- Carries a thin oil-splashing plate on a blower's drive shaft, next to a roller bearing, at 3,000 rpm.
- Datum: the bearing's outer face, z = 0. The shaft is 60.02 mm.
- The bearing's inner ring is 80 mm outside. Its rollers need splashed oil from this side. The housing bore round it is 130 mm and ends at z = 14.7.
- The splashing plate is 3 mm thick and sweeps a 200 mm circle. It has four 6.6 mm holes on an 88 mm circle.
- A second bearing housing, also ending at z = 14.7, comes within 67 mm of this shaft's axis, so the plate must pass over it.
- The cover's inner wall is at z = 37; plate and screw heads have to stay below it.
- Quantity: 300 a year.

The hub's length comes from the neighbouring housing. The plate sweeps 100 mm out and would hit it below z = 14.7, so the hub is 19 mm long and the plate passes with 4.3 mm to spare.

It is a ring turned from C45 tube. The 59.95 mm bore is 0.07 mm under the shaft, and the hub is fitted hot, so it needs no key or set screw. The shrink stretches the ring to about 240 MPa at most, which C45 stands.

Only a nose 76 mm in diameter and 4 mm long touches the bearing, and it stays on the inner ring. The body behind it is 104 mm, which leaves a 13 mm gap to the housing bore for oil to reach the rollers.

Four M6 threads on the 88 mm circle go right through the 15 mm body, drilled and tapped in a jig. Their edges are 5 mm from the outside.

The model, in FreeCAD:

```python
"""Flinger hub."""

import math
import FreeCAD as App
import Part
from FreeCAD import Vector

PRESS = 0.02
SHRINK = 0.07
SHAFT_D = 60
SHRUNK_D = SHAFT_D + PRESS - SHRINK
ABUT_D = 76
FLINGER_PCD = 88
FLINGER_SCREWS = [(FLINGER_PCD / 2 * math.cos(a), FLINGER_PCD / 2 * math.sin(a)) for a in (math.radians(45 + 90 * k) for k in range(4))]
FLINGER_HUB_D, FLINGER_HUB_L, FLINGER_NOSE = 104, 19, 4

nose = Part.makeCylinder(ABUT_D / 2, FLINGER_NOSE)
body = Part.makeCylinder(FLINGER_HUB_D / 2, FLINGER_HUB_L - FLINGER_NOSE, Vector(0, 0, FLINGER_NOSE))
bore = Part.makeCylinder(SHRUNK_D / 2, FLINGER_HUB_L + 2, Vector(0, 0, -1))
screws = [Part.makeCylinder(6 / 2, FLINGER_HUB_L + 2, Vector(x, y, -1)) for x, y in FLINGER_SCREWS]

hub = body.fuse(nose).cut([bore] + screws).removeSplitter()

result = hub
Part.show(result)
```
